This is the push rod of a screw actuator: it carries the screw's nut at the rear and an eye at the front. Count from its front end.

- Eye: M27 × 1.5 stud, 28 mm in, with a jam nut against your end face. A fitter must hold the rod there.
- Nose: a 35 mm bush and rod seal, slid on over the front end.
- Screw: 20 mm, its 24.6 mm tip bush running inside you, the tip reaching forward to 51 mm.
- Nut: 42 × 55, front face at 224.5, held by an M44 × 1 ring 6 mm long.
- Around the nut: fixed tube, 50 mm bore. A guide ring, 46.5 bore and 24 wide, starts 26 mm behind the nut's face. Two opposite keys with 18 × 9 feet are centred 42 behind it, and a grease hole lies 38 behind it, a quarter turn from the keys.

Loads are 20 kN push, 20 N m at the keys and 250 N sideways at the eye. 500 a year.

The rod and the bell round the nut are one piece of 42CrMo4, so no joint between them sits in the thrust path. It is turned and bored from thick-walled tube; the running face is hardened and ground, and the nut's seat is ground too.

The shank is 35 mm with a 25 mm bore. The bell is 49 mm across, 0.5 mm clear of the tube. Its 5 mm front wall pushes the nut: 20,000 / (π × 35 × 5) = 36 MPa in shear. The tightest place is the front end face, 234 mm² inside the bevel and flats, with 85 MPa before the jam nut's preload.

Two flats 32 mm across take the spanner. They run out at 20°, and the end is bevelled 4 mm at the same angle, so the seal slides on without being cut. The bell has the guide ring's groove, windows for the keys and a 4 mm grease hole. A 2.5 mm hole just ahead of the bell vents the bore.

The part in CadQuery (millimetres):

```python
"""Rod, built about the z axis from its front end (z = 0) to the rear.

A name that ends in _X is a station along the actuator, from the front face of its mounting flange; ROD_X is the rod's front end.
"""

import math
import cadquery as cq

SLIP = 0.04  # play of a pilot, on the diameter
EDGE = 0.5  # chamfer on edges
LEAD = 1  # chamfer where a seal, bearing or thread starts
POSE = 3
BUMPER_T = 6
BUMPER_SEAT = 1
STOP_RING_L = 7.5
STOP_RING_GAP = 1.5
FLOOR_X = 182  # closed end of the rotor's bore
STOP_RING_X = FLOOR_X - STOP_RING_GAP - STOP_RING_L
REAR_STOP_X = STOP_RING_X + BUMPER_SEAT
NUT_D = 42
NUT_L = 55
ROD_D, ROD_BORE, ROD_AIR_D = 35, 25, 2.5
ROD_AF, ROD_FLAT_L, ROD_RAMP_ANGLE = 32, 12, 20  # a spanner holds the rod here against the jam nut; the ramps let the seal pass
ROD_BEVEL_L = 4  # the rod's end meets the seal's open lips with this lead-in, at the ramps' angle
ROD_RAMP_SLOPE = math.tan(math.radians(ROD_RAMP_ANGLE))
BELL_D, BELL_WALL = 49, 5
NUT_RING_M = 44
NUT_RING_L = 6
NUT_RING_RELIEF = 2.5
BELL_END_X = REAR_STOP_X - BUMPER_T - POSE
NUT_X = BELL_END_X - NUT_RING_L - NUT_L
BELL_X = NUT_X - BELL_WALL
GUIDE_RING_AT, GUIDE_RING_W, GUIDE_RING_BORE = 26, 24, 46.5  # from the nut's front
GUIDE_KEY_AT = 42
GUIDE_KEY_H = 9
GUIDE_KEY_R = 18.5
GUIDE_FOOT_L = 18
GUIDE_FOOT_W = 9
LUBE_D = 4
ROD_TAP, ROD_TAP_BORE = 33, 37
EYE_X = -201
EYE_L = 64
STUD_M = 27
FINE_PITCH = 1.5
RELIEF_W = 3
JAM_NUT_T = 13.5
STUD_X = EYE_X + EYE_L
ROD_X = STUD_X + RELIEF_W + JAM_NUT_T
NIPPLE_X = 22
GREASING_STROKE = 120  # parked here, within 6 mm, the guide ring's port joins the nipple to the nut; the drain plug is out meanwhile
LUBE_AT = NIPPLE_X + GREASING_STROKE - NUT_X


def rod_profile():
    """Two lists of (diameter, z), both from front to rear."""
    bell, nut, end = BELL_X - ROD_X, NUT_X - ROD_X, BELL_END_X - ROD_X
    groove, relief = nut + GUIDE_RING_AT, nut + NUT_L - NUT_RING_RELIEF
    core = STUD_M - FINE_PITCH
    outside = [
        (ROD_D - SLIP - 2 * ROD_BEVEL_L * ROD_RAMP_SLOPE, 0),
        (ROD_D - SLIP, ROD_BEVEL_L),
        (ROD_D - SLIP, bell),
        (BELL_D - 2 * EDGE, bell),
        (BELL_D, bell + EDGE),
        (BELL_D, groove),
        (GUIDE_RING_BORE, groove),
        (GUIDE_RING_BORE, groove + GUIDE_RING_W),
        (BELL_D, groove + GUIDE_RING_W),
        (BELL_D, end - EDGE),
        (BELL_D - 2 * EDGE, end),
    ]
    bore = [
        (STUD_M, 0),
        (STUD_M, ROD_TAP),
        (core, ROD_TAP),
        (core, ROD_TAP_BORE),
        (ROD_BORE, ROD_TAP_BORE),
        (ROD_BORE, nut - LEAD),
        (ROD_BORE + 2 * LEAD, nut),
        (NUT_D, nut),
        (NUT_D, relief),
        (NUT_RING_M + 0.4, relief),
        (NUT_RING_M + 0.4, relief + 2),
        (NUT_RING_M, relief + 2),
        (NUT_RING_M, end),
    ]
    return outside, bore


def cross_hole(d, z, length):
    """A drill that reaches from the axis up to y = length."""
    return cq.Workplane("XZ", origin=(0, 0, z)).circle(d / 2).extrude(-length)


ROD_RAMP_R = ROD_D / 2 + LEAD
ROD_RAMP_END = ROD_FLAT_L + (ROD_RAMP_R - ROD_AF / 2) / ROD_RAMP_SLOPE

outside, bore = rod_profile()
rod = (
    cq.Workplane("XZ")
    .polyline([(d / 2, z) for d, z in outside + bore[::-1]])
    .close()
    .revolve(360, (0, 0, 0), (0, 1, 0))
)

# windows for the guide keys
window = (
    cq.Workplane("YZ", origin=(GUIDE_KEY_R, 0, NUT_X + GUIDE_KEY_AT - ROD_X))
    .slot2D(GUIDE_FOOT_L, GUIDE_FOOT_W, 90)
    .extrude(GUIDE_KEY_H)
)
rod = rod.cut(window).cut(window.mirror("YZ"))

# spanner flats
flat = (
    cq.Workplane("XZ")
    .polyline([(ROD_AF / 2, 0), (ROD_RAMP_R, 0), (ROD_RAMP_R, ROD_RAMP_END), (ROD_AF / 2, ROD_FLAT_L)])
    .close()
    .extrude(ROD_D / 2, both=True)
)
rod = rod.cut(flat).cut(flat.mirror("YZ"))

rod = rod.cut(cross_hole(LUBE_D, NUT_X + LUBE_AT - ROD_X, BELL_D / 2))
rod = rod.cut(cross_hole(ROD_AIR_D, BELL_X - ROD_AIR_D - ROD_X, ROD_D / 2))  # vents the rod's bore

result = rod
```
